We need a coarse screen that stands in front of the pleated filter in a robot vacuum's dust bin. It should keep hair and anything over 2 mm off the pleats, and the user lifts it out and rinses it.

The filter's frame is 97 x 44 mm, and its open pleats cover the middle 83 x 35 mm. The pleats end flush with the frame's front face and run parallel to its short sides, with 28 gaps 1.8 mm wide between them at 3 mm pitch, centred on the frame. Measured from the filter's front face, the bin's retaining ribs begin at 1.55 mm. They overlap the screen by 2.5 mm at each short side and along the bottom edge, and the cover presses on the top edge. Side guides stand 97.3 mm apart.

If the screen clogs fully, 1.5 kPa pushes it against the filter's frame, 6.4 N in all. Air should pass with little loss. Quantity: 100,000 a year.

The outline follows the filter, 97 x 44 mm, and a 1.5 mm thickness slips into the 1.55 mm gap. What remains to choose is the grille.

Slits 1.4 mm wide stop the 2 mm crumbs. They stand at 3 mm pitch in two rows of 28, each 16.5 mm long, and together cover 82.4 x 35.5 mm, so the side borders hide only 0.2 mm of the outermost gaps. The open area is 56 x 1.4 x 16.5 = 1,290 mm², 44% of that field. The bars are 1.6 mm wide, and a 2.5 mm bar between the rows halves their free length.

To pass air with little loss, the slits have to face the filter's 28 gaps, and this sets their number. A row of 29 stands half a pitch off, so a bar covers each 1.8 mm gap but for 0.1 mm at either side; over the 32.5 mm of each gap that the slits reach, that leaves 28 x 0.2 x 32.5 = 182 mm². Rows of 28 open 28 x 1.4 x 32.5 = 1,270 mm² to the gaps. Between the side guides screen and filter can shift 0.3 mm against each other, which covers at most 0.1 mm of a slit's width.

Borders of 4 mm and more are left for the ribs to hold. PP takes up no water when it is rinsed and bends rather than snaps when it is pulled out. As a flat grille with straight slits it needs only a simple two-part mould.

CAD program (FreeCAD, mm):

```python
"""Filter screen."""

import FreeCAD as App
import Part
from FreeCAD import Vector

FILTER_W = 97
FILTER_H = 44
SCREEN_T = 1.5

screen = Part.makeBox(FILTER_W, FILTER_H, SCREEN_T, Vector(-FILTER_W / 2, -FILTER_H / 2, 0))
corners = [e for e in screen.Edges if e.BoundBox.ZLength > SCREEN_T / 2]
screen = screen.makeFillet(0.6, corners)

slits = []
for row in range(2):  # each row has a slit before each of the filter's 28 gaps
    for column in range(28):
        x = (column - 13.5) * 3
        y = (row - 0.5) * 19
        slits.append(Part.makeBox(1.4, 16.5, SCREEN_T + 2, Vector(x - 1.4 / 2, y - 16.5 / 2, -1)))

result = screen.cut(Part.makeCompound(slits))
Part.show(result)
```
